- Where four loose arms of a quadcopter meet, their roots leave a cross-shaped room. This part fills it and takes out the play between the roots.
- Room, from its centre: 16 tip to tip both ways, each limb 4 wide, 5.5 deep.
- The roots' projecting corners have a radius of 1.6; the corners at the limbs' tips have a radius of 1.2.
- A plate closes the room below during fitting, and another above afterwards.
- It goes in by hand press from above, after the arms are screwed down, and must stay put while the frame is turned over.
- Load: sideways blows to the arm tips, with no rated value.
- Must not be harder than the roots, which are T700 carbon and epoxy sheet.
- 1,000 a year.

To remove play, the key has to be slightly too big. Each flank stands 0.03 beyond the room, so a limb is 4.06 wide and wedges the roots. The tips stay at 16, as the flanks alone do the work.

It is routed from 5.5 mm T700 carbon and epoxy sheet, the same stuff as the roots, so neither side cuts into the other, and it fills the full depth between the plates.

The corners must not touch before the flanks do. The key's outside corners have a radius of 1.6 against 1.2 in the room, and its inside corners 1.2 against 1.6 on the roots. A 0.4 chamfer round the lower edge leads it in.

The part in FreeCAD (millimetres):

```python
"""Key. The cross that is pressed in between the four roots."""

import math

import FreeCAD as App
import Part
from FreeCAD import Vector

ARM_T = 5.5
KEY_SPAN, KEY_W = 16, 4  # the cross-shaped room that the four roots leave
KEY_GRIP, KEY_LEAD_IN = 0.03, 0.4  # each flank of the key is this much over that room, and wedges a root
KEY_R, KEY_CLEAR_R = 1.2, 1.6  # inside corners, which the cutter leaves round, and the outside ones that clear them


def both(half):
    """The whole of an outline that is symmetric about x = 0."""
    return half + [(-x, y, r) for x, y, r in reversed(half)]


def outline(corners):
    """A face of straights and corner radii; all corners are square."""
    points = [Vector(x, y, 0) for x, y, r in corners]
    arcs = []
    for i, (x, y, r) in enumerate(corners):
        corner = points[i]
        back = (points[i - 1] - corner).normalize()
        ahead = (points[(i + 1) % len(points)] - corner).normalize()
        start, end = corner + back * r, corner + ahead * r
        middle = corner + (back + ahead) * (r * (1 - math.sqrt(0.5)))
        arcs.append((start, middle, end))
    edges = []
    for i, (start, middle, end) in enumerate(arcs):
        edges.append(Part.LineSegment(arcs[i - 1][2], start).toShape())
        edges.append(Part.Arc(start, middle, end).toShape())
    return Part.Face(Part.Wire(edges))


flank, tip = KEY_W / 2 + KEY_GRIP, KEY_SPAN / 2
quarter = [(flank, tip, KEY_CLEAR_R), (flank, flank, KEY_R), (tip, flank, KEY_CLEAR_R)]
key = outline(both([(x, -y, r) for x, y, r in quarter] + quarter[::-1])).extrude(Vector(0, 0, ARM_T))
key = key.makeChamfer(KEY_LEAD_IN, [e for e in key.Edges if e.BoundBox.ZMax < 0.01])

result = key
Part.show(result)
```
